This is the moving half of a drone's arm hinge. Datum: the vertical pin's axis, x out along the arm, y toward the side it folds to.

- A 10 mm pin runs in two bushes, 12 mm outside and 10 long, between fork cheeks 42.2 mm apart. A fork wall stands at y = -24.
- The arm is a carbon tube, 40 mm outside, with its rotor at x = 600 lifting 206 N.
- A hand-turned locking sleeve with 14 mm of M48 × 2 thread travels 16 mm. Its thread lies between x = 59 and 89.
- A sprung 6 mm ball in each cheek, 18 mm from the pin and 96.5° round from the open arm, must hold the arm folded at 83° on front arms and 110° on rear ones.
- Three leads, stacked 15.5 mm high, leave toward +y when folded.

Outdoors, wet and gritty. 160 a year, one design for all arms.

Almost everything here is round about the arm, so I turn it from 7075-T6 and mill the rest. The bending is mild: 104 N m at the tube's bolt holes gives about 38 MPa. The hard alloy and the anodising are for the thread and the ball seats, which wear in grit.

The tube is bonded in a 40.2 mm bore, 63 mm deep, and cross-bolted with an M5. Outside, 30 mm of thread covers the sleeve's 14 mm plus its 16 mm of travel, with a relief groove at the inner end.

Flats 42 mm apart fit the fork. Round the pin the bore narrows from 36 to 26 mm, which leaves 8 mm of metal for each bush instead of 3. The tail tapers to 40 mm, so its corner swings at 23.3 mm and clears the wall at 24.

Two 90° dimples on each flat, 13.5° either side of the arm's line, give both folded angles. A slot 20 mm high lets the leads out.

The part in build123d (millimetres):

```python
"""Knuckle."""

import math
from build123d import *

CLEAR = {3: 3.4, 4: 4.5, 5: 5.5, 6: 6.6}  # clearance holes
CAP_HEAD = {3: (5.5, 2.5), 4: (7, 3), 5: (8.5, 4)}  # ISO 4762: head, key
FRONT_FOLDED = 83
REAR_FOLDED = 110
TUBE_D = 40
BOND = 0.1  # glue line
BOND_D = TUBE_D + 2 * BOND
FORK_END = 44
KNUCKLE_D, KNUCKLE_FLATS, KNUCKLE_TAIL, KNUCKLE_SEAT, KNUCKLE_END = 48, 42, -12, 46, 112
KNUCKLE_CONE, KNUCKLE_BORES, KNUCKLE_STEP = (40, 4), (26, 36), 12
COLLAR_D = 45
LOCK_THREAD = (59, 89)
LOCK_RELIEF = 5
LEAD_SLOT_W, LEAD_SLOT_END = 20, 36
SLEEVE_L = 28
LOCK_TRAVEL = 16
LOCK_DRAW = 1
SLEEVE_X = FORK_END + LOCK_DRAW + LOCK_TRAVEL
KNUCKLE_BOLT = SLEEVE_X + SLEEVE_L + CAP_HEAD[5][0] / 2  # its head stops the undone sleeve
PIN_D = 10
PIN_BUSH = (PIN_D, 12, 10)  # wrapped bush, ISO 3547
DETENT_R, DETENT_ANGLE, DIMPLE_D = 18, (FRONT_FOLDED + REAR_FOLDED) / 2, 4.8
CUT = Mode.SUBTRACT


def both(spots):
    """Each spot and its mirror image across the arm's line, y = 0."""
    return [(x, side * y) for x, y in spots for side in (-1, 1)]


def rounded(before, at, after, r):
    """Start, middle and end of the arc that rounds a corner."""
    a, b = (before - at).normalized(), (after - at).normalized()
    half = math.acos(a.dot(b)) / 2
    return [at + a * r / math.tan(half), at + (a + b).normalized() * (r / math.sin(half) - r), at + b * r / math.tan(half)] if r else [at]


def outline(corners, plane=Plane.XY):
    """A sketch through corners (u, v) or (u, v, radius)."""
    ends = [rounded(Vector(before[:2]), Vector(corner[:2]), Vector(after[:2]), sum(corner[2:])) for before, corner, after in zip(corners[-1:] + corners, corners, corners[1:] + corners[:1])]
    with BuildSketch(plane) as sketch:
        with BuildLine():
            for this, following in zip(ends, ends[1:] + ends[:1]):
                if len(this) == 3:
                    ThreePointArc(*this)
                Line(this[-1], following[0])
        make_face()
    return sketch.sketch


def block(xs, ys, zs, mode=Mode.ADD):
    """A box between limits; a single size is centred."""
    limits = [sorted(s) if isinstance(s, tuple) else (-s / 2, s / 2) for s in (xs, ys, zs)]
    with Locations(tuple(low for low, _ in limits)):
        Box(*(high - low for low, high in limits), align=Align.MIN, mode=mode)


def rod(d, start, end, spots=((0, 0),), axis="z", mode=Mode.ADD):
    """Cylinders along an axis; spots give the other two coordinates."""
    k = "xyz".index(axis)
    with Locations(*[(*spot[:k], (start + end) / 2, *spot[k:]) for spot in spots]):
        Cylinder(d / 2, abs(end - start), rotation=[(0, 90, 0), (90, 0, 0), (0, 0, 0)][k], mode=mode)


def hole(d, start, end, spots=((0, 0),), axis="z"):
    rod(d, start, end, spots, axis, CUT)


def polar(r, angle):
    return r * math.cos(math.radians(angle)), r * math.sin(math.radians(angle))


DIMPLES = both([polar(DETENT_R, DETENT_ANGLE - FRONT_FOLDED)])
KNUCKLE = [(KNUCKLE_TAIL, KNUCKLE_CONE[0] / 2), (KNUCKLE_CONE[1], KNUCKLE_D / 2), (LOCK_THREAD[1] - 1.5, KNUCKLE_D / 2), (LOCK_THREAD[1], COLLAR_D / 2),
           (KNUCKLE_END - 0.8, COLLAR_D / 2), (KNUCKLE_END, COLLAR_D / 2 - 0.8)]
KNUCKLE_INSIDE = [(KNUCKLE_END, BOND_D / 2 + 0.5), (KNUCKLE_END - 0.5, BOND_D / 2), (KNUCKLE_SEAT + 3, BOND_D / 2), (KNUCKLE_SEAT + 3, KNUCKLE_BORES[1] / 2),
                  (KNUCKLE_STEP, KNUCKLE_BORES[1] / 2), (KNUCKLE_STEP, KNUCKLE_BORES[0] / 2)]

with BuildPart() as knuckle:
    revolve(outline([*KNUCKLE, *KNUCKLE_INSIDE, (KNUCKLE_TAIL, KNUCKLE_BORES[0] / 2)]), Axis.X)
    with BuildSketch():  # thread relief
        with Locations((LOCK_THREAD[0], COLLAR_D / 2)):
            Rectangle(LOCK_RELIEF, LOCK_RELIEF, align=(Align.MAX, Align.MIN))
    revolve(axis=Axis.X, mode=CUT)
    for side in (-1, 1):
        block((KNUCKLE_TAIL, KNUCKLE_SEAT), KNUCKLE_D, (side * KNUCKLE_FLATS / 2, side * KNUCKLE_D), CUT)
        with Locations(*[(x, y, side * KNUCKLE_FLATS / 2) for x, y in DIMPLES]):
            Cone(DIMPLE_D, 0, DIMPLE_D, rotation=(180 * (side > 0), 0, 0), mode=CUT)
    with BuildSketch(Plane.XZ):  # the leads leave here when the arm is folded
        SlotOverall(2 * LEAD_SLOT_END, LEAD_SLOT_W)
    extrude(amount=-KNUCKLE_D, mode=CUT)
    hole(PIN_BUSH[1], -KNUCKLE_D, KNUCKLE_D)
    hole(CLEAR[5], -KNUCKLE_D, KNUCKLE_D, [(KNUCKLE_BOLT, 0)])

result = knuckle.part
```
